A blimp turns by a small reversible propeller set in a 6 mm foam fin, and this part holds the motor in the fin, surrounds the propeller and guards its rear. Measured forward from the motor's mounting face, the fin lies from 9 to 15 mm and the 96 mm propeller's blades run from 12 to 17 mm; the motor takes four M2 screws on a 9 mm circle, warms up in use and gives 1.1 N either way. Fingers must not reach the blades (ISO 13857: gaps up to 6 mm need 10 mm of distance), and a separate front screen is held by three 2.9 mm tapping screws at 54.4 mm radius. Twelve are needed a year.

Ring, motor mount and rear guard are one ASA print, which saves joints and stands a warm motor better than PETG. It prints on the guard.

- The bore is 102 mm, 3 mm clear of the blade tips, in a 1.4 mm wall.
- Five rings and twelve spokes, 1.3 mm wide and 4 mm deep, leave gaps of 5.75 mm. The blades run about 11 mm from them.
- Three struts, 2.4 mm wide, help the spokes to carry the 20 mm hub, which is 3 mm thick.
- The ring is 31 mm long, so the front screen also stands about 11 mm from the blades.
- A flange 12 mm from the rear face seats on the fin and gives the glue a ledge. Its underside slopes at 45 degrees, so it prints without support.
- Three 6.4 mm bosses run the full length and so start on the print bed. Their 2.3 mm pilot holes take the screen's screws.

The part in CadQuery (millimetres):

```python
"""Tail ring. z runs forward from the rear face, which prints on the bed; the motor's mounting face is at z = 3."""

import math
import cadquery as cq

RING_BORE = 102
RING_WALL = 1.4
RING_L = 31
RING_SEAT = 12
RING_HUB_D, RING_HUB_T, RING_BOSS_D, RING_BOSS_R = 20, 3, 6.4, 54.4
BAR_W = 1.3
BAR_H = 4
SPOKES = 12
TAIL_GAP = 6
STRUT_W = 2.4
TAIL_MOTOR = dict(d=18.2, h=11.4, base=15.7, stator=14, stack=4, shaft=1.5, stud=5, seat=7.5, mx=9, my=9, screw=2, deep=2.5, props=[(-2.5, 0), (2.5, 0)])  # 1404
CLEAR_2 = 2.5
PILOT_29 = 2.3
LEAD_IN = 0.4


def grid(hub, bore, gap, start, height, bar=BAR_W):
    """Rings, no more than the gap apart, and spokes between a hub and a bore."""
    count = math.ceil((bore / 2 - hub / 2 + bar) / (gap + bar))
    pitch = (bore / 2 - hub / 2 + bar) / count
    bars = (
        cq.Workplane("XY")
        .polarArray((hub + bore) / 4, start, 360, SPOKES)
        .rect((bore - hub) / 2 + 1, bar)
        .extrude(height)
    )
    for k in range(1, count):
        radius = hub / 2 + k * pitch
        bars = bars.union(cq.Workplane("XY").circle(radius).circle(radius - bar).extrude(height))
    return bars


def motor_holes(m):
    return [(m["mx"] / 2, 0), (-m["mx"] / 2, 0), (0, m["my"] / 2), (0, -m["my"] / 2)]


r = RING_BORE / 2 + RING_WALL
ring = (
    cq.Workplane("XZ")
    .polyline([(RING_BORE / 2, 0), (r, 0), (r, RING_SEAT - 3.6), (r + 2.6, RING_SEAT - 1), (r + 2.6, RING_SEAT), (r, RING_SEAT), (r, RING_L), (RING_BORE / 2, RING_L)])
    .close()
    .revolve(360, (0, 0, 0), (0, 1, 0))
)
hub = cq.Workplane("XY").circle(RING_HUB_D / 2).extrude(RING_HUB_T)
struts = (
    cq.Workplane("XY")
    .polarArray((RING_HUB_D + RING_BORE) / 4, 90, 360, 3)
    .rect((RING_BORE - RING_HUB_D) / 2 + 1, STRUT_W)
    .extrude(RING_HUB_T)
)
bosses = (
    cq.Workplane("XY")
    .polarArray(RING_BOSS_R, 30, 360, 3)
    .circle(RING_BOSS_D / 2)
    .extrude(RING_L)
)
ring = (
    ring.union(grid(RING_HUB_D, RING_BORE, TAIL_GAP, 30, BAR_H))
    .union(hub)
    .union(struts)
    .union(bosses)
)

ring = (
    ring.copyWorkplane(cq.Workplane("XY", origin=(0, 0, RING_L)))
    .polarArray(RING_BOSS_R, 30, 360, 3)
    .cskHole(PILOT_29, PILOT_29 + 2 * LEAD_IN, 90, depth=10)
)
ring = (
    ring.copyWorkplane(cq.Workplane("XY", origin=(0, 0, RING_HUB_T)))
    .pushPoints(motor_holes(TAIL_MOTOR))
    .hole(CLEAR_2, RING_HUB_T)
)
ring = (
    ring.copyWorkplane(cq.Workplane("XY", origin=(0, 0, RING_HUB_T)))
    .pushPoints([(0, 0)])
    .hole(4, RING_HUB_T)
)

result = ring
```
